- Swinging arm that carries the right handle of a seated stepper.
- Datum: the pivot axis at the machine's middle; x rearward, y right, z up, in the arm's own frame.
- Inner end: welded into a 10 mm flange that bolts to a face at y = 138, centred on the pivot.
- Upper end: axis at y = 220 through (x,z) = (26,636), rising rearward at 21.5°. It ends 50 mm beyond that point. A 30 mm handle tube slides in it over 400 mm, in a plastic liner.
- Along the upper axis from that point, at 45° underneath, outward: a 15 mm clamp guide at −19 and a 10 mm ball catch at +31; an M6 guide screw opposite, at +25.
- The pedal crosses beside the arm, out to y = 248. The pivot is 75 mm above the floor.
- Swing 31°. Load: 500 N along the stroke, up to 1.01 m from the pivot.
- 200 yearly.

One bent tube joins both ends without a butt weld. I choose 40 × 3 mm S355: its 34 mm bore takes the 30 mm handle tube and a liner.

The route has three bends. The tube leaves the pivot sideways to y = 260, then rises forward and splays to y = 320 at the knee. Had it stayed at 260, its inner face at 240 would strike the pedal at 248. From the knee it returns to y = 220 and turns into the upper straight, which is long enough for the handle's 400 mm of travel.

The knee is the hardest place, 1.05 m from the line of the load. There 525 N m ÷ 3003 mm³ gives 175 MPa, half the yield.

Bend radii are 75, 95 and 95 mm, about twice the diameter, so the tube is bent over a mandrel to keep it round. The holes for clamp, catch and guide screw are drilled afterwards, where the moment is about half the knee's.

The model, in CadQuery:

```python
"""Right arm."""

from math import acos, tan
import cadquery as cq

RIGHT = 1
CHEEK_Y = 118
CHEEK_T = 20
FACE_Y = CHEEK_Y + CHEEK_T  # where the arms bolt on
ARM_D, ARM_WALL, ARM_Y, KNEE_Y, HANDLE_Y, ARM_SLOPE = 40, 3, 260, 320, 220, 21.5  # the lower run rises and splays, clear of the floor and the pedal
COLLAR_AT = (26, 636)  # from the pivot
ARM_KNEE = (-342, 192)
ARM_TOP_L = 650
ARM_BENDS = (75, 95, 95)
COLLAR_SEAT = 50
HANDLE_STEP = 25
KEY_SCREW_X = 25
CAM_AT = (-19, -41)
CAM_ROLL = 45
CLICK_X = CAM_AT[0] + 2 * HANDLE_STEP
CLICK_D = 10
PLUNGER_GUIDE_D = 15


def pitched(at, angle=0, y=0):
    """A frame at (x, z), turned about y: its top goes to the rear."""
    return cq.Location((at[0], y, at[1]), (0, 1, 0), angle)


def centre_line(points, radii):
    """Straights and bends through the corners of a bent bar."""
    points, edges = [cq.Vector(p) for p in points], []
    start = points[0]
    for before, tip, after, r in zip(points, points[1:], points[2:], radii):
        a, b = (tip - before).normalized(), (after - tip).normalized()
        setback = r * tan(acos(a.dot(b)) / 2)
        bend_start, bend_end = tip - a * setback, tip + b * setback
        edges += [cq.Edge.makeLine(start, bend_start), cq.Edge.makeTangentArc(bend_start, a, bend_end)]
        start = bend_end
    return cq.Wire.assembleEdges([*edges, cq.Edge.makeLine(start, points[-1])])


HANDLE_FRAME = pitched(COLLAR_AT, -ARM_SLOPE)  # in the arm: x along its upper straight


def arm_corners(side):
    apex, end = ((HANDLE_FRAME * cq.Location((x, side * HANDLE_Y, 0))).toTuple()[0] for x in (-ARM_TOP_L, COLLAR_SEAT))
    return [(0, side * (FACE_Y + 4), 0), (0, side * ARM_Y, 0), (ARM_KNEE[0], side * KNEE_Y, ARM_KNEE[1]), apex, end]


side = RIGHT

corners = arm_corners(side)
handle = cq.Plane(HANDLE_FRAME * cq.Location((0, side * HANDLE_Y, 0), (1, 0, 0), side * CAM_ROLL))
underside = cq.Workplane(handle).workplane(offset=-ARM_D / 2)
topside = cq.Workplane(handle).workplane(offset=ARM_D / 2)

arm = (
    cq.Workplane(cq.Plane(corners[0], (1, 0, 0), (0, side, 0)))
    .circle(ARM_D / 2)
    .circle(ARM_D / 2 - ARM_WALL)
    .sweep(centre_line(corners, ARM_BENDS), transition="transformed")
    .cut(underside.moveTo(CAM_AT[0], 0).circle(PLUNGER_GUIDE_D / 2).extrude(8))
    .cut(underside.moveTo(CLICK_X, 0).circle((CLICK_D + 0.3) / 2).extrude(8))
    .cut(topside.moveTo(KEY_SCREW_X, 0).circle(6 / 2).extrude(-8))
)

result = arm
```
